A rectifier in a drone's belly bay turns 18 W into heat. The bay is closed, but the rotors and the engine's fan keep the air under it moving. The heat has to get out there.

- Rectifier: flat base 80 × 40 mm, two M4 screws 66 mm apart.
- Bay floor: 2 mm sheet with an opening of 56.5 × 52 mm, the long side along the rectifier. The same two screws pass through the floor.
- Free room under the floor: 25 mm.
- The rectifier's base should stay below 85 °C in air at 30 °C.
- 60 a year.

Fins that pass through the floor put the cooling surface outside and keep the rectifier inside. I saw 50 mm lengths from a finned 6063 profile, drill two holes and anodise them. At sixty a year, nothing needs milling.

The base is 84 mm wide and 3 mm thick. It rests on the floor by nearly 14 mm at each side, where the two 4.5 mm holes clamp rectifier, sink and floor together. Seven fins, 1.6 mm thick at 8.5 mm pitch, span 52.6 mm and clear the opening by about 2 mm a side.

They are 20 mm long, of which 18 stand in the air: 7 × 2 × 18 × 50 = 12,600 mm². At 40 W/m²K the rise is 18 / (0.0126 × 40) = 36 K, or 66 °C on a hot day. The air's speed there is assumed, so this has to be measured.

The part in CadQuery (millimetres):

```python
"""Heat sink. The profile runs along z, its fins toward -y."""

import cadquery as cq

SIDES = (-1, 1)
CLEAR = {2: 2.4, 3: 3.4, 4: 4.5}  # clearance holes
SINK_L = 50
SINK_W = 84
SINK_BASE = 3
SINK_FINS = 7
FIN_PITCH = 8.5
FIN_T = 1.6
FIN_H = 20
BRIDGE_PITCH = 66


def sink_outline():
    fins = [(k - (SINK_FINS - 1) / 2) * FIN_PITCH for k in range(SINK_FINS)]
    teeth = [p for x in fins for p in ((x - FIN_T / 2, 0), (x - FIN_T / 2, -FIN_H), (x + FIN_T / 2, -FIN_H), (x + FIN_T / 2, 0))]
    return [(-SINK_W / 2, 0), *teeth, (SINK_W / 2, 0), (SINK_W / 2, SINK_BASE), (-SINK_W / 2, SINK_BASE)]


sink = (
    cq.Workplane("XY")
    .polyline(sink_outline())
    .close()
    .extrude(SINK_L / 2, both=True)
    .copyWorkplane(cq.Workplane("ZX", origin=(0, SINK_BASE, 0)))
    .pushPoints([(0, s * BRIDGE_PITCH / 2) for s in SIDES])
    .hole(CLEAR[4])
)

result = sink
```
